- The fixed shell between output bearing and gear in a robot arm's joint. Three are needed a year.
- Datum: the joint's axis and output face; levels count backward from it.
- Bearing: crossed roller, outer ring 90 mm, from 14 to 27. A retainer presses it from the front; its spigot enters 2 mm, and its flange lands at 12, held by three M5x12 screws on a 104 mm circle, their heads bearing at 9.4.
- Gear ring: lands at 55, with a 67 mm pilot 3 mm long. Six M4 screws of class 12.9 on a 75 mm circle come from behind and reach 10 mm past that face. Three 4.1 mm holes on the same circle take 4 x 12 dowels.
- Turning inside: 73 mm across as far as 27, 66 to 31, and 63 beyond.
- Link at shoulder and elbow: 92 mm bore with its face at 31, at least 117 mm room ahead of it, and six M5 screws on the 104 mm circle, from the front.
- Link at the waist: a 116 mm recess, in which the retainer's front face bears at 4. Six M5x35 screws on the same circle come from behind, their heads on this case at 31, inside a 116.4 mm bore.
- Torque: 140 N m peak, 208 when the brake slips. Grease inside.

Bearing, gear and link must share one axis, so this is a turned piece of 6061 with every seat about the same centre.

The 90 mm bore takes the bearing against a shoulder at 27. That shoulder opens to 82 mm and so touches the outer ring alone. Behind it the bore narrows to 67 mm, which centres the gear ring and clears the turning cup by 2 mm all round. Outside, at shoulder and elbow, a 115.9 mm flange lands on the link, and a 91.9 mm body enters its bore. At the waist the retainer's rim centres the joint instead, and the back of the flange takes the screws' heads.

Six M4 threads, 11.5 mm deep, hold the ring with 10 mm of grip, 2.5 diameters, because aluminium threads must bear a preload of about 6.2 kN. Friction then carries 6 x 6.2 kN x 0.15 x 0.0375 m = 209 N m, just above the brake's slip.

Three dowels, pressed 6 mm into reamed holes, catch an overload. Their play in the ring is only 0.1 mm, so the holes keep position within 0.02 mm.

The model, in CadQuery:

```python
"""Large gear case."""

import math
import cadquery as cq


def ring(pcd, count, start=0.0):
    """Points evenly spaced on a bolt circle about Z."""
    angles = [math.radians(start + 360 * k / count) for k in range(count)]
    return [(pcd / 2 * math.cos(a), pcd / 2 * math.sin(a)) for a in angles]


PITCH = {4: 0.7, 5: 0.8}
CLEAR = {5: 5.5}
DRILL_POINT = 0.3  # height of a 118 degree point, in diameters
EASY = 0.1  # flange and body are this much under their nominal size, which lets the body into its milled bore
DOWEL_FIT = 0.02  # dowel holes: under size where the pin stays, over size where it parts
LEAD_IN = 0.5
RUN_OUT = 1.5  # a blind thread runs this far past its screw

flange, body = 116 - EASY, 92 - EASY
mount_pcd, mount_m = 104, 5
retainer_l, retainer_sink, retainer_t = 12, 5.4, 10
roller = (60, 90, 13)
shoulder = 82
clamp_t, cup_l = 4, 24
spline_t, bore = 10, 67
stack_pcd, stack_m, stack_l = 75, 4, 75
ball = (12, 28, 8)
lip, front_wall, stator_gap = 3, 4, 5
stator = (60, 34, 28)
SPLINE_PIN = (4, 12, 6)

# The output face is z = 0 and the motor lies toward -z.
nose_z = -4
roller_z = nose_z - retainer_t
case_z = roller_z + 2
clamp_z = roller_z - roller[2]
seat_z = clamp_z - clamp_t  # the face that bears on the link, and the foot of the flexspline
spline_z = seat_z - cup_l
motor_z = spline_z - spline_t
front_z = motor_z - front_wall
stator_z = front_z - ball[2] - 1
shield_z = stator_z - stator[2] - stator_gap
rear_z = shield_z + 2
brake_z = rear_z - ball[2] - lip
room = seat_z - 1


def drilled(part, points, z, out, d, depth):
    """Plain holes that open at z toward out (1 is up, -1 is down)."""
    holes = cq.Workplane("XY", origin=(0, 0, z)).pushPoints(points).circle(d / 2).extrude(-out * depth)
    return part.cut(holes)


def pointed(part, points, z, out, d, depth):
    """Blind holes that end in the drill's point."""
    part = drilled(part, points, z, out, d, depth)
    for x, y in points:
        foot = cq.Vector(x, y, z - out * depth)
        part = part.cut(cq.Solid.makeCone(d / 2, 0, DRILL_POINT * d, foot, cq.Vector(0, 0, -out)))
    return part


def tapped(part, points, z, out, m, depth):
    """Blind threads, with two pitches of core hole below them."""
    part = pointed(part, points, z, out, round(m - PITCH[m], 1), depth + 2 * PITCH[m])
    return drilled(part, points, z, out, m, depth)


def reamed(part, points, z, out, d, depth):
    part = pointed(part, points, z, out, round(d - 0.2, 1), depth + 1)
    return drilled(part, points, z, out, d, depth)


case = (
    cq.Workplane("XZ")
    .polyline([
        (roller[1] / 2, case_z - LEAD_IN),
        (roller[1] / 2 + LEAD_IN, case_z),
        (flange / 2, case_z),
        (flange / 2, seat_z + LEAD_IN),
        (flange / 2 - LEAD_IN, seat_z),
        (body / 2, seat_z),
        (body / 2, spline_z + LEAD_IN),
        (body / 2 - LEAD_IN, spline_z),
        (bore / 2 + LEAD_IN, spline_z),
        (bore / 2, spline_z + LEAD_IN),
        (bore / 2, room),
        (shoulder / 2, room),
        (shoulder / 2, clamp_z),
        (roller[1] / 2, clamp_z),
    ])
    .close()
    .revolve(360, (0, 0, 0), (0, 1, 0))
)
case = drilled(case, ring(mount_pcd, 6, 30), case_z, 1, CLEAR[mount_m], case_z - seat_z)
case = tapped(case, ring(mount_pcd, 3), case_z, 1, mount_m, retainer_l - (nose_z - retainer_sink - case_z) + RUN_OUT)
case = tapped(case, ring(stack_pcd, 6, 30), spline_z, -1, stack_m, stack_l - (spline_z - brake_z) + RUN_OUT)
case = reamed(case, ring(stack_pcd, 3), spline_z, -1, SPLINE_PIN[0] - DOWEL_FIT, SPLINE_PIN[2])

result = case
```
